Two ball bearings guide a pump shaft at 36,000 rpm. A loose piece on the shaft must keep their inner rings apart and pass on the clamping force of the shaft's nut.

- Shaft: steel, 17.006 mm in diameter. The piece must slide on by hand.
- Inner rings: 108 mm apart between their facing ends, 22.8 mm across, with 0.3 mm chamfers at the bore.
- Outer rings: they stand still and begin at 28 mm diameter. The piece must not touch them.
- Round it stands a fixed sleeve of 26.5 mm bore.
- Shaft and bearings warm by up to 60 K. The clamping must not change noticeably.
- It turns with the shaft and must not upset the balance. The shaft is balanced in two planes after all its pieces are clamped.
- 400 pieces are needed a year.

The spacer is a plain tube, 108 mm long, turned from 42CrMo4. Its ends are then ground parallel within 0.003 mm, because the nut would otherwise tilt the inner rings and bend the shaft. Steel matters here because the nut clamps the spacer against the shaft. An aluminium tube would outgrow the steel shaft by 108 x 11e-6 x 60 = 0.07 mm and load the nut and the inner rings further as the pump warms.

The bore is 17.03 mm. It slides over the journal with 0.024 mm of play, so the 129 g tube can sit 0.012 mm off centre. That is 1.5 g mm, or 22 N at full speed, too much to leave. Balancing the shaft with the tube clamped in place takes it out, and must be repeated if the nut is ever loosened.

The outside is 22 mm. The ends therefore bear on the 22.8 mm inner rings and stay 3 mm clear of the outer rings on the radius. To the fixed sleeve there are 2.25 mm. The 2.5 mm wall turns at 41 m/s on the outside, which stresses it by only about 7,850 x 41² = 13 MPa.

The edges are broken by 0.3 mm, so no burr gets between the clamped faces.

The model, in CadQuery:

```python
"""Bearing spacer."""

import cadquery as cq

BREAK = 0.3
JOURNAL_R = 8.5
BEARING_H = 10
BEARING_Z = (122, 240)
LOWER_TOP = BEARING_Z[0] + BEARING_H
COLLAR_R = 11

result = (
    cq.Workplane("XY")
    .circle(COLLAR_R)
    .circle(JOURNAL_R + 0.015)
    .extrude(BEARING_Z[1] - LOWER_TOP)
    .faces("|Z")
    .edges()
    .chamfer(BREAK)
)
```
